This part is the straight passage of a three-port tee for ultra-high vacuum, 1,500 a year. Measured from the tee's centre, its ends sit at ±57.7 mm in sockets of 38.35 mm bore, against seats with a 35 mm opening. A branch tube, 38.1 mm outside and 35 mm inside, leaves the centre at 90°; the shape of that joint is settled here, and the branch will be cut to match. A loose ring with a 39.6 mm bore must slide along one end. The tube bears 1 bar from outside, 17 N m of bending at a held end and 13 N m at the centre, and bakes at 450 °C. No gap may trap gas on the vacuum side, and the shop has no equipment for forming tube.

I start from 40 x 3 mm tube in 304L, which welds well and stands the bake. It is bored to 35 mm to match the seats and turned to 38.1 mm, half from each end. That leaves an even 1.55 mm wall, 0.25 mm of clearance in the sockets and 1.5 mm under the ring. Bending stress at a held end is 17,000 / 1,563 = 11 MPa, against a yield of 170.

A drawn collar is out of reach here. Two equal tubes crossing at 90° meet on two 45° planes, so I mill a V notch into the branch side. A sharp V would give the seam a corner at top and bottom; an R4 nose removes it and leaves the bores within 0.1 mm of each other there. The seam is welded from the bore, so any unfused part opens to the air. The outer end edges are broken by 0.25 mm to enter the sockets.

The model, in build123d:

```python
"""Run tube."""

from build123d import *

EDGE_BREAK = 0.25
CENTRE_TO_FACE = 63  # of the metric CF40 tee
TUBE_D = 38.1
BORE = 35  # cleans up in 40 x 3 stock, so the wall is 1.55 where inch tube has 1.65
SADDLE_R = 4  # carries the branch seam round top and bottom without a corner
TUBE_SEAT = 5.3  # front face to the tube's end, under the inside weld
TUBE_END = CENTRE_TO_FACE - TUBE_SEAT


def saddle():
    """The round-nosed 90 degree wedge, open toward -y, along which run and branch are welded."""
    with BuildPart() as wedge:
        with BuildSketch() as outline:
            Polygon((0, 0), (-TUBE_END, -TUBE_END), (TUBE_END, -TUBE_END), align=None)
            fillet(outline.vertices().sort_by(Axis.Y)[-1], SADDLE_R)
        extrude(amount=TUBE_D, both=True)
    return wedge.part


def plain_tube(plane):
    with BuildPart() as tube:
        with BuildSketch(plane):
            Circle(TUBE_D / 2)
            Circle(BORE / 2, mode=Mode.SUBTRACT)
        extrude(amount=TUBE_END, both=True)
        chamfer(tube.edges().filter_by(GeomType.CIRCLE).group_by(SortBy.RADIUS)[-1], EDGE_BREAK)
    return tube.part


with BuildPart() as run:
    add(plain_tube(Plane.YZ))
    add(saddle(), mode=Mode.SUBTRACT)

result = run.part
```
